- Stops the body of a motor's encoder from turning, while its shaft, fixed in the motor's shaft, runs slightly out of true.
- Encoder: 42 mm across, 76 g, with two M3 threads at ±14 from the axis. Its 12 mm shaft passes through the middle.
- Two posts at ±41 on the same line as those threads, 10 wide, with M4 threads. Their faces are flush with this part's front side.
- Room: a round well, 95 across.
- Must give across the axis and along it; the encoder can sit 0.1 off axially. Side force below 5 N at 0.03 runout.
- Stiff in rotation: resonance above 1,500 Hz.
- The encoder is turned a few degrees to align it, then locked.
- Up to 4,600 rpm for years; 4,000 a year.

Stiff in rotation but soft across the axis calls for thin links in two directions. One flat piece of 0.5 mm spring sheet, 301 stainless, gives both without joints that wear.

- One pair of links runs from the hub to a frame. A second pair, square to it, runs from the frame to the two pads. Each pair gives in one direction.
- The links are 1.2 wide with free arms of 17 and 18 mm. Four arms give 4 × 12EI/L³, or 110 to 135 N/mm, so 0.03 of runout costs about 4 N. Along the axis both pairs bend, at about 11 N/mm.
- Rotational stiffness is estimated at 2,300 N m a radian. With the encoder's inertia that is about 1,800 Hz, to be tested.
- The pads have slots 9 long for the M4 screws, which allow about 3° each way for alignment.
- The outline is 92 across, with a 14 mm hole for the encoder's shaft. It is laser cut, with 0.5 radii in the corners.

The model, in CadQuery:

```python
"""Torque arm. A flat flexure of spring sheet: stiff about the axis, it gives across it and along it."""

import math
import cadquery as cq

THREAD = {2.5: (0.45, 2.05, 2.9), 3: (0.5, 2.5, 3.4), 4: (0.7, 3.3, 4.5), 5: (0.8, 4.2, 5.5), 6: (1, 5, 6.6), 8: (1.25, 6.8, 9), 12: (1.75, 10.2, 13.5)}
ENCODER_SCREW_R = 14
ARM_T = 0.5  # 2300 N m a radian about the axis (1800 Hz), 110 to 135 N a mm across it and 11 along it
ARM_D = 92
ARM_HUB_D = 38
ARM_SPOKE_W = 10
ARM_BORE = 14
ARM_LINK_W = 1.2
ARM_INNER_LINK = (23, 22)  # from the axis, half length
ARM_OUTER_LINK = (37, 25)
ARM_SLIT = 1.4
ARM_PAD_W = 14
ARM_CORNER = 0.5
ARM_SCREW_R = 41
ARM_SLOT = 9


def corners(x, y):
    return [(x, y), (-x, y), (-x, -y), (x, -y)]


ARM_BOLTS = [(ARM_SCREW_R, 0), (-ARM_SCREW_R, 0)]
ENCODER_BOLTS = [(ENCODER_SCREW_R, 0), (-ENCODER_SCREW_R, 0)]


def torque_arm():
    """One pair of links leads from the hub to a frame, and a second, square to it, from the frame to two slotted pads."""
    (inner, inner_l), (outer, outer_l), half = ARM_INNER_LINK, ARM_OUTER_LINK, ARM_LINK_W / 2
    spoke_x = ARM_SPOKE_W / 2
    spoke_y = math.sqrt((ARM_HUB_D / 2) ** 2 - spoke_x**2)  # where the spoke meets the hub
    inner_slit_y = inner + half + ARM_SLIT / 2
    outer_slit_x = outer - half - ARM_SLIT / 2

    inner_cut = (
        cq.Workplane("XY")
        .moveTo(spoke_x, spoke_y)
        .lineTo(spoke_x, inner - half)
        .lineTo(inner_l, inner - half)
        .lineTo(inner_l, half - inner)
        .lineTo(spoke_x, half - inner)
        .lineTo(spoke_x, -spoke_y)
        .threePointArc((ARM_HUB_D / 2, 0), (spoke_x, spoke_y))
        .close()
        .extrude(ARM_T)
    )
    inner_slits = (
        cq.Workplane("XY")
        .pushPoints([(0, inner_slit_y), (0, -inner_slit_y)])
        .rect(2 * inner_l, ARM_SLIT)
        .extrude(ARM_T)
    )
    outer_cuts = (
        cq.Workplane("XY")
        .pushPoints(corners(outer + half + ARM_D / 8, (outer_l + ARM_PAD_W / 2) / 2))
        .rect(ARM_D / 4, outer_l - ARM_PAD_W / 2)
        .extrude(ARM_T)
    )
    outer_slits = (
        cq.Workplane("XY")
        .pushPoints([(outer_slit_x, 0), (-outer_slit_x, 0)])
        .rect(ARM_SLIT, 2 * outer_l)
        .extrude(ARM_T)
    )
    return (
        cq.Workplane("XY")
        .circle(ARM_D / 2)
        .extrude(ARM_T)
        .cut(inner_cut)
        .cut(inner_cut.mirror("YZ"))
        .cut(inner_slits)
        .cut(outer_cuts)
        .cut(outer_slits)
        .edges("|Z")
        .filter(lambda e: math.hypot(e.Center().x, e.Center().y) < ARM_D / 2 - 0.1)
        .fillet(ARM_CORNER)
    )


holes = (
    cq.Workplane("XY")
    .circle(ARM_BORE / 2)
    .pushPoints(ENCODER_BOLTS)
    .circle(THREAD[3][2] / 2)
    .pushPoints(ARM_BOLTS)
    .slot2D(ARM_SLOT, THREAD[4][2], 90)
    .extrude(ARM_T)
)

result = torque_arm().cut(holes)
```
